In a robot joint this part closes the motor, holds its rear bearing, guides the brake pin and cools the drive board. From its seat in the housing (z 0, chamber Ø109, register bore Ø85.06 below, four M3 threads on Ø99 at 80, 155, 205 and 280°), the 42 × 7 bearing starts at z −2 with a 1.4 mm wave washer above it. A clutch spins over it: Ø32 down to z 5.9, Ø45 down to 8.5, and a Ø59 wheel whose underside is at 12.9. The Ø6 × 9.5 pin stands at radius 29.5, 90°, flush at z 12.4, and rises 2.5 mm; the wheel strikes it sideways with 3 kN at z 13.9. The Ø105 board lies at z 20, held by M3 studs on Ø97 at 45, 135, 225 and 315°. Wires need a way 24 mm wide outside x 34. We make 2,400 joints a year.

Bearing seat, register and board ledge share one axis, so the plate is turned from 6061-T6 bar, which also conducts the board's heat to the housing; the wire notch and holes are milled.

A Ø85 spigot, 2 mm long, centres it. The bearing seat is 8.4 mm deep, for bearing and washer. Above it a Ø46 well clears the clutch, and the deck at z 12.4 stays 0.5 mm under the wheel. The outer ring rises to z 19.5, which leaves 0.5 mm for a thermal pad under the board.

The brake's blow decides the pin's guide. Running bare in the plate, with 6.4 mm of the lifted pin held, it would press the edge with about 440 MPa, beyond the alloy's yield. The bore is therefore Ø9.97 × 10, for a pressed-in hardened bush of Ø10: direct pressure 3,000 / 100 = 30 MPa plus 117 from tilting, so about 150.

Screw heads sink into the ring, clear of the board, and clamp 10 mm of metal.

The model, in FreeCAD:

```python
"""Large heat sink plate. Its seat in the housing, the brief's z 0, lies at z 14 here."""

import math
import FreeCAD as App
import Part
from FreeCAD import Vector

LEAD = 0.4  # lead-in chamfer
SEAT_FIT = 0.024
PITCH = {2: 0.4, 2.5: 0.45, 3: 0.5, 4: 0.7, 5: 0.8, 6: 1, 8: 1.25}
CLEAR = {2.5: 2.7, 3: 3.4, 4: 4.5, 6: 6.6, 8: 9}
COUNTERBORE = {3: 6, 4: 7.5, 6: 11, 8: 14}
WAVE_WASHER_H = 1.4
PLATE_SCREW_ANGLES = (80, 155, 205, 280)
PLATE_GRIP = 10
PAD_T, NOTCH_CORNER = 0.5, 4.5
STAR_T = 2
STAR_RISE = 4.9
LINING_T = 0.5
PIN_GAP = 0.5
PIN_ANGLE = 90
GUIDE_L, GUIDE_LEAD, GUIDE_D, GUIDE_PRESS = 10, 0.3, 10, 0.03  # in the large joints a DIN 179 bush
HUB_H = 2.4
DISC_T = 0.5
READER_H = 0.95
READER_GAP = 0.75
STANDOFF_THREAD = 7

r = 58
gear_seat = -24
bearing_d, bearing_b, lip_t = 42, 7, 2
stator_d, stack, coil_h, coil_gap = 85, 13, 5.5, 1.5
chamber_r, spigot_l = 54.5, 2
ledge_r, plate_screw_r, post_r, posts = 45, 49.5, 48.5, (45, 135, 225, 315)
notch_x, notch_w = 34, 24
star_r, well_r, guide_bore = 29.5, 23, GUIDE_D - GUIDE_PRESS
hub_d = 32

# the heights that the joint's stack of parts gives
front_z = gear_seat + lip_t
bulkhead = front_z + bearing_b
stack_z = bulkhead + coil_gap + coil_h
coil_top = stack_z + stack + coil_h
rear_z = coil_top + coil_gap
plate_seat = rear_z + spigot_l
well_z = rear_z + bearing_b + 3
star_z = well_z + STAR_RISE
deck = star_z - PIN_GAP
hub_z = star_z + STAR_T + LINING_T
disc_z = hub_z + HUB_H
board_z = round(disc_z + DISC_T + READER_GAP + READER_H, 1)
pin_r = star_r
plate_r = chamber_r - 0.5


def sin(angle):
    return math.sin(math.radians(angle))


def cos(angle):
    return math.cos(math.radians(angle))


def polar(r, angle):
    return r * cos(angle), r * sin(angle)


def chamfered(corners):
    """The points of an outline whose corners (r, z, size) are chamfered."""
    points = []
    for k, (r, z, *size) in enumerate(corners):
        if not size:
            points.append((r, z))
            continue
        for other in (corners[k - 1], corners[(k + 1) % len(corners)]):
            share = size[0] / math.dist((r, z), other[:2])
            points.append((r + (other[0] - r) * share, z + (other[1] - z) * share))
    return points


def half_section(corners):
    """The face of a turned shape, from its corners (r, z)."""
    points = [Vector(r, 0, z) for r, z in chamfered(corners)]
    return Part.Face(Part.makePolygon(points + points[:1]))


def drill(shape, z, spots, d, depth):
    for x, y in spots:
        shape = shape.cut(Part.makeCylinder(d / 2, depth, Vector(x, y, z - depth)))
    return shape


def tap_drill(m):
    return round(m - PITCH[m], 1)


def tap(shape, z, spots, m, depth):
    """Blind threads, drilled two pitches deeper."""
    shape = drill(shape, z, spots, m, depth)
    return drill(shape, z, spots, tap_drill(m), depth + 2 * PITCH[m])


def cable_notch():
    """The way for the wires past plate, pad and board."""
    notch = Part.makeBox(r, notch_w, board_z, Vector(notch_x, -notch_w / 2, 0))
    upright = [e for e in notch.Edges if abs(e.CenterOfMass.z - board_z / 2) < 1e-6]
    return notch.makeFillet(NOTCH_CORNER, upright)


def plate_section():
    spigot, seat, washer_top, ledge = stator_d / 2, (bearing_d + SEAT_FIT) / 2, rear_z + bearing_b + WAVE_WASHER_H, board_z - PAD_T
    return [(spigot, rear_z, LEAD), (spigot, plate_seat), (plate_r, plate_seat, LEAD), (plate_r, ledge, 2 * LEAD), (ledge_r, ledge), (ledge_r, deck),
            (well_r, deck, 0.3), (well_r, well_z), (hub_d / 2 + 0.5, well_z), (hub_d / 2 + 0.5, washer_top), (seat, washer_top), (seat, rear_z, LEAD)]


ledge = board_z - PAD_T
plate_screws = [polar(plate_screw_r, a) for a in PLATE_SCREW_ANGLES]

part = half_section(plate_section()).revolve(Vector(0, 0, 0), Vector(0, 0, 1), 360)
part = part.cut(cable_notch())
part = drill(part, ledge, plate_screws, CLEAR[3], ledge - plate_seat)
part = drill(part, ledge, plate_screws, COUNTERBORE[3], ledge - plate_seat - PLATE_GRIP)
part = tap(part, ledge, [polar(post_r, a) for a in posts], 3, STANDOFF_THREAD)

x, y = polar(pin_r, PIN_ANGLE)
part = drill(part, deck, [(x, y)], guide_bore, GUIDE_L)
part = part.cut(Part.makeCone(guide_bore / 2, guide_bore / 2 + GUIDE_LEAD, GUIDE_LEAD, Vector(x, y, deck - GUIDE_LEAD)))

result = part
Part.show(result)
```
